This member ties the two drive ends of a tracked chassis together and carries the rear of its payload. From the machine's centreline, it is welded at each end to a 20 mm motor plate whose inner face stands at 430 mm; the tracks' middles are at 510 mm. A gusset braces each rear corner. Two rails, 100 mm wide and 50 mm deep, meet its front face at 315 mm either side, flush with its top, which is 370 mm above the ground; at least 250 mm must stay clear below. The payload can press with 6.1 kN on each of two pads centred at 280 mm either side, and track pull bends each end in plan with up to 1.4 kN m. It lives in mud and is painted after welding; we need 150 a year.

The member is bent both ways, so I choose a closed square section: S355 tube, 70 x 70 x 4, sawn to 860 mm to fit between the motor plates. Its depth leaves 300 mm of ground clearance. Rails sawn square butt against its front, and weld fills the gap at the rounded corner.

The pads' load acts 230 mm inside the track's middle, so 6.1 kN gives 1.4 kN m. On 20.6 cm³ that is 68 MPa. Bending in plan adds 68 MPa at the corners, 136 MPa in all against a yield of 355.

Welding closes both ends, so a 6 mm hole in the underside lets hot air out and condensation drain. It sits at mid-length in the stretched face, where its edge roughly triples the 68 MPa. That is still about 204 MPa, and the hole lies near the neutral line for bending in plan.

CAD program (build123d, mm):

```python
"""Rear cross member. x runs across the machine and z up; the origin lies at mid-length on the tube's axis, 335 mm above the ground."""

from build123d import *

GAUGE = 1020
CROSS = 70
CROSS_WALL = 4
CROSS_R = 8
VENT_D = 6
MOTOR_FACE = -80
HIGH = (Align.CENTER, Align.CENTER, Align.MAX)
REAR_CROSS_L = GAUGE + 2 * MOTOR_FACE
length = REAR_CROSS_L

with BuildPart() as tube:
    with BuildSketch(Plane.YZ):
        RectangleRounded(CROSS, CROSS, CROSS_R)
        RectangleRounded(CROSS - 2 * CROSS_WALL, CROSS - 2 * CROSS_WALL, CROSS_R - CROSS_WALL, mode=Mode.SUBTRACT)
    extrude(amount=length / 2, both=True)
    Cylinder(VENT_D / 2, CROSS, align=HIGH, mode=Mode.SUBTRACT)

result = tube.part
```
